Wrist joints of our robot arm need a service cap, 12,000 a year. Measure from the crossing of the joint axis z and the port axis x.

The housing is a 77 mm barrel, cut by a plane through z 29 that rises 18° toward the port. A foam gasket lies on that rim, outside diameter 77.6 mm seen along z, and must be squeezed to 2 mm. Three M3 standoffs end at z 49.1, at radius 30 and angles 67.5°, 180° and −67.5°; the screws are M3 × 8 button heads with sealing rings. Under the cap, wires arch up to z 54, and the plunger of a solenoid, 6 mm across, at radius 22 and 124°, rises to z 54.1.

People work beside the arm, so edges must be soft and screw heads sunk. It is opened for service and must keep out splashes.

At this number a moulded PC-ABS cap pays: tough, light, and coloured through. The mould parts just above the sloping rim, so the skirt leans in by 3° to release.

The wall is 2 mm. The crown lies at z 59, which leaves 3 mm over the wires, and a 10 mm radius softens its edge. Each screw sits in a 7 mm wide recess, open to the side, whose 2 mm floor rests on the standoff. The standoffs thus set the height, not the gasket. Inside, 1 mm radii ease the corners where recesses meet the wall.

Round the rim runs a bead, 80 mm across, with a rebate for the gasket. The cap's edge stays 1 mm off the housing, and the rebate's floor 2 mm, which gives the squeeze. The skirt also carries a raised pad at 155° and a narrow rib up to the back screw.

A soft crown alone would miss the need for soft edges: the mouths of the screw recesses, the pad, the rib and the bead's lower edge would stay sharp. So the recess mouths have a radius of 1 mm, the pad and the bead's lower edge 0.5 mm, and the rib, which stands out only 0.4 mm, 0.3 mm. The mould parts where the bead's radius ends, or that radius would not release. As the rim slopes, this line lies 0.4 mm above the cap's edge toward the port and 0.7 mm at the back.

The part in FreeCAD (millimetres):

```python
"""Small cap."""

import math
import FreeCAD as App
import Part
from FreeCAD import Vector

CLEAR = {2: 2.2, 3: 3.4, 4: 4.5, 6: 6.6, 8: 8.5}
r = 38.5
rim, rim_slope, crown, crown_edge, skirt, skirt_lean, bead = 29, 18, 59, 10, 39, 3, 40
sleeve_z, post_circle, post_angles = 6, 30, (67.5, 180, -67.5)
cap_posts = (8, 8, 8)
SHIELD = 6
BOARD_POST = 16
PLATE_POST = 10
PCB = 1.6
PLATE = 1.5
CAP_WALL, BEAD, CAP_GAP, RECESS = 2, 3.5, 1, 7
CAP_ROOT = CAP_WALL / 2  # inside, where the screw recesses meet the wall
GASKET = 2
PAD_ANGLE, PAD_WIDTH, PAD_TOP = 155, 15, 37  # raised pad on the small cap
SPINE, SPINE_WIDTH, SPINE_TOP = 0.4, 4, 49  # and the rib up to its back screw
MOUTH_EDGE, SOFT_EDGE, SPINE_EDGE = 1, 0.5, 0.3  # outside radii: of the recess mouths, of pad and bead, of the rib
deck_z = sleeve_z + SHIELD
board_z = deck_z + BOARD_POST
plate_z = board_z + PCB + PLATE_POST

ORIGIN, X, Y, Z = Vector(0, 0, 0), Vector(1, 0, 0), Vector(0, 1, 0), Vector(0, 0, 1)


def tan(angle):
    return math.tan(math.radians(angle))


def cos(angle):
    return math.cos(math.radians(angle))


low = rim - r * tan(rim_slope)
cap_rim_z = rim + CAP_GAP / cos(rim_slope)  # on the joint's axis


def pos(x, y, z):
    return App.Placement(Vector(x, y, z), App.Rotation())


def slope_plane(z):
    return App.Placement(Vector(0, 0, z), App.Rotation(Y, -rim_slope))


def cap_seats():
    """Where the cap lies on its standoffs."""
    return [App.Placement(ORIGIN, App.Rotation(Z, a)) * pos(post_circle, 0, plate_z + PLATE + h)
            for a, h in zip(post_angles, cap_posts)]


def recess(radius):
    """A screw recess, open outward; it widens upward by 3° a side."""
    height, length = 20, 20
    top = radius + height * tan(3)
    end = Part.makeCone(radius, top, height, ORIGIN, Z, 180).rotated(ORIGIN, Z, 90)
    profile = Part.makePolygon([Vector(0, -radius, 0), Vector(0, radius, 0),
                                Vector(0, top, height), Vector(0, -top, height), Vector(0, -radius, 0)])
    return end.fuse(Part.Face(profile).extrude(Vector(length, 0, 0))).removeSplitter()


def shared_edges(shape, *solids):
    """The edges of shape that lie on the surfaces of all the solids."""
    edges = []
    for e in shape.Edges:
        middle = Part.Vertex(e.valueAt((e.FirstParameter + e.LastParameter) / 2))
        if all(middle.distToShape(solid.Shells[0])[0] < 1e-3 for solid in solids):
            edges.append(e)
    return edges


def cap_dome(inset, root):
    """The cap's skin, or the surface that lies inset under it, with the screw recesses; root rounds the edges where they meet it."""
    top = crown - inset
    height = top - low + 5
    foot = skirt - inset + 5 * tan(skirt_lean)
    dome = Part.makeCone(foot, foot - height * tan(skirt_lean), height, Vector(0, 0, low - 5))
    dome = dome.makeFillet(crown_edge - inset, [e for e in dome.Edges if e.BoundBox.ZMin > top - 0.01])
    for seat in cap_seats():
        slot = recess((RECESS + 1.5 * inset) / 2)
        slot = slot.transformed((seat * pos(0, 0, CAP_WALL - inset)).toMatrix())
        cut = dome.cut(slot)
        dome = cut.makeFillet(root, shared_edges(cut, dome, slot))
    return dome


def rim_oval(r, lift):
    """A circle of radius r about the joint's axis, as it falls on the sloping rim."""
    oval = Part.Wire([Part.Ellipse(ORIGIN, r / cos(rim_slope), r).toShape()])
    oval.Placement = slope_plane(cap_rim_z + lift)
    return oval


def gasket_bed():
    """The rebate in the cap's bead."""
    return Part.makeLoft([rim_oval(r + 0.55, -1), rim_oval(r + 0.4, (GASKET - CAP_GAP) / cos(rim_slope))], True, True)


def cap_pad():
    """The raised pad, rounded; it narrows upward by 1° a side to release."""
    height = 25
    flare = height * tan(1)
    x, y = 3, PAD_WIDTH / 2
    pad = Part.makeWedge(-x - flare, 0, -y - flare, -y, -x, x + flare, height, y + flare, y, x)
    pad = pad.rotated(ORIGIN, X, 90)
    pad = pad.makeFillet(SOFT_EDGE, pad.Edges)
    return pad.translated(Vector(skirt - 3.4, 0, PAD_TOP - height)).rotated(ORIGIN, Z, PAD_ANGLE)


def cap_spine():
    """The rib, rounded; it leans with the skirt."""
    spine = [(-skirt - SPINE + (z - low) * tan(skirt_lean), z) for z in (low, SPINE_TOP)]
    points = [Vector(x, -SPINE_WIDTH / 2, z) for x, z in spine + [(x + 1.2, z) for x, z in spine[::-1]]]
    rib = Part.Face(Part.makePolygon(points + points[:1])).extrude(Vector(0, SPINE_WIDTH, 0))
    return rib.makeFillet(SPINE_EDGE, rib.Edges)


part = cap_dome(0, MOUTH_EDGE).fuse(cap_pad()).fuse(cap_spine())
# the skin ends within the bead, which carries the rim
below = Part.makeBox(200, 200, 100, Vector(-100, -100, -100))
part = part.cut(below.transformed(slope_plane(cap_rim_z + 1.5).toMatrix()))
ring = Part.makeLoft([rim_oval(bead, 0), rim_oval(bead - 0.1, BEAD - 1.2),
                      rim_oval(bead - 0.9, BEAD - 0.2), rim_oval(bead - 4, BEAD + 0.6)], True, True)
# the bead's lower edge; the mould parts where this radius ends
side = Part.Vertex(Vector(0, bead, cap_rim_z))
ring = ring.makeFillet(SOFT_EDGE, [min(ring.Edges, key=lambda e: e.distToShape(side)[0])])
part = part.fuse(ring)
part = part.cut(cap_dome(CAP_WALL, CAP_ROOT))
part = part.cut(gasket_bed())
for seat in cap_seats():
    part = part.cut(Part.makeCylinder(CLEAR[3] / 2, CAP_WALL).transformed(seat.toMatrix()))

result = part
Part.show(result)
```
